- Flange at the upper end of a table leg; the leg must come off for transport.
- Datum: the leg's axis.
- Above: a flat 160 mm plate, 10 mm thick, tapped M10 right through at four points on a 100 mm square.
- Screws: M10 x 20 with washers 20 mm across and 2 mm thick. Their tips may not stand proud of the tapped plate.
- Below: a square tube, 80 x 80 mm, with 6 mm outside corner radii. Its other end is closed, and the finished leg goes through a hot oven.
- Load: 10.5 kN of thrust and 85 Nm of sway.
- Yearly need: 1,200.

The screws settle the thickness: 20 - 2 - 10 = 8 mm brings their tips flush with the tapped plate and uses all of its thread.

The holes sit on the diagonals, outside the tube's corners. That leaves 6.6 mm between washer and tube, room for a 4 mm bead. A 140 mm square puts 20 mm of plate outside each hole's centre, and the corners are rounded to 10 mm.

Sway pulls on a pair of screws with 85 Nm / 0.1 m = 850 N, only 10 mm outside the tube's wall, so the plate hardly bends. The 11 mm holes let the screws find threads that were cut in a separate weldment.

A 20 mm hole in the middle lets hot air out of the tube in the oven. S355 plate is laser cut with all its holes, tumbled, welded to the tube and powder coated.

The part in CadQuery (millimetres):

```python
"""Head plate."""

import cadquery as cq

BOLT_SQUARE, BOLT_HOLE = 100, 11
HEAD, HEAD_R, HEAD_T = 140, 10, 8
VENT_D = 20

result = (
    cq.Workplane("XY")
    .rect(HEAD, HEAD)
    .extrude(HEAD_T)
    .edges("|Z")
    .fillet(HEAD_R)
    .faces(">Z")
    .workplane(origin=(0, 0, HEAD_T))
    .hole(VENT_D)
    .rarray(BOLT_SQUARE, BOLT_SQUARE, 2, 2)
    .hole(BOLT_HOLE)
)
```
